We're short of buoyancy behind the nose, and there is a free pocket round each of the two upper struts. Design a block for it that gives at least 1.2 kg of lift. Each vehicle has two, so 24 a year.

Work from the hull's axis. The strut is a plain bar 28 mm thick, parallel to the axis at 160 mm and 45 degrees from upright, with 134 mm free between a ring and a bulkhead. The skin's inner face is at 227.5 mm. Cable connectors reach out to 98 mm. On either side, stay 50 mm clear of the hull's upright and level centre planes, where the spine and cables run.

The block covers bolts on the ring, so a mechanic must be able to pull it off outward and push it back by hand, without tools or loose parts. Depth is 300 m.

Rigid closed-cell foam of 250 kg/m³, rated for 300 m, gives 0.77 kg of lift per litre. The block fills the pocket: from 100 to 223 mm in radius, 132 mm long, and cut back 52 mm from both centre planes. That is about 2 litres, or 1.6 kg of lift.

It has to hold itself on the strut. A bore of 28.2 mm fits round the bar and opens toward the axis through a throat 26.8 mm wide. The strut has to force its way past 0.6 mm on each side, and then it is caught.

Solid foam wouldn't open that far without crushing. So a slit 21 mm wide runs on outward from the bore and leaves a back of only 10 mm, which bends as a hinge. The plan is the same through the full length, so a router cuts it from slab and no fastener is needed.

The model, in FreeCAD:

```python
"""Side float. Z runs along the hull's axis, and Y points out through the strut, 45 degrees from upright."""

import FreeCAD as App
import Part
from FreeCAD import Vector

play = 0.1  # between the bore and the strut, all round
strut_d = 28
strut_r = 160
float_edge = 52
float_bore_r = 100
side_float_thick = 132
side_float_r = 223
float_barb = 0.6
float_slit = 21
side_hinge = 10


def float_quarter(inner, outer, thick, edge=float_edge):
    """A quarter of a ring, about +Y, cut back by edge on both sides."""
    ring = Part.makeCylinder(outer, thick).cut(Part.makeCylinder(inner, thick))
    quarter = Part.makeBox(outer, outer, thick, Vector(edge, edge, 0))
    quarter.rotate(Vector(0, 0, 0), Vector(0, 0, 1), 45)
    return ring.common(quarter)


def slit(thick):
    """The slit from the hull's axis out to the hinge, with a round end."""
    r = float_slit / 2
    top = side_float_r - side_hinge
    a = Vector(-r, 0, 0)
    b = Vector(r, 0, 0)
    c = Vector(r, top - r, 0)
    d = Vector(-r, top - r, 0)
    wire = Part.Wire([
        Part.LineSegment(a, b).toShape(),
        Part.LineSegment(b, c).toShape(),
        Part.Arc(c, Vector(0, top, 0), d).toShape(),
        Part.LineSegment(d, a).toShape(),
    ])
    return Part.Face(wire).extrude(Vector(0, 0, thick))


def make_side_float():
    """Snaps on a nose strut, and is pulled off to reach the first ring's bolts."""
    block = float_quarter(float_bore_r, side_float_r, side_float_thick)
    block = block.cut(slit(side_float_thick))

    # the bore's seam lies in the slit
    bore = Part.makeCylinder(strut_d / 2 + play, side_float_thick, Vector(0, strut_r, 0))
    bore.rotate(Vector(0, strut_r, 0), Vector(0, 0, 1), 90)
    block = block.cut(bore)

    mouth = strut_d - 2 * float_barb
    block = block.cut(Part.makeBox(mouth, strut_r, side_float_thick, Vector(-mouth / 2, 0, 0)))
    return block.removeSplitter()


result = make_side_float()
Part.show(result)
```
